Six open sample tubes in a centrifuge rotor need a throw-away cover that stays on at 95,000 rpm. Measured from the rotor's axis and its top face, the rim's opening is 21.6 mm across and widens to 22.4 mm at 0.9 mm depth; from there a smooth seat falls inward at 18° to a recess 12.5 mm across, and the tube mouths reach out to 9.6 mm radius. One thumb must push the cover in and later free it, with no tool but tweezers to pick it up and never more than 40 N; 300 a year go out with new rotors, and each may meet water or ethanol at 2 to 40 °C.

The rim is already a snap groove, so the cover can be a flat disc with no features of its own. At 22.6 mm across it is 1 mm larger than the opening. A thumb dishes it, the edge draws in past the lip and then springs out below. It is also 0.2 mm larger than the groove's root, so its edge stays pressed into that root.

Pressing the centre harder makes the edge ruck up into a fold that tweezers can take. That sets the thickness. At 0.3 mm in LDPE I estimate 18 to 25 N, or 35 N with high friction. At 0.5 mm the disc would be 4.6 times as stiff in bending and would pass 40 N. The force at 2 °C, hold and seal are still to be tested.

LDPE is flexible and stands water and ethanol. The disc is punched from sheet with a round die, since a router would snatch and fray film this thin, and a laser would leave a melted bead on the edge that has to seal.

The part in CadQuery (millimetres):

```python
"""Cap."""

import cadquery as cq

CAP_D, CAP_T = 22.6, 0.3  # flat when free, dished under the lip; thin enough that a press on its centre rucks the edge up to be gripped

cap = cq.Workplane("XY").circle(CAP_D / 2).extrude(CAP_T)

result = cap
```
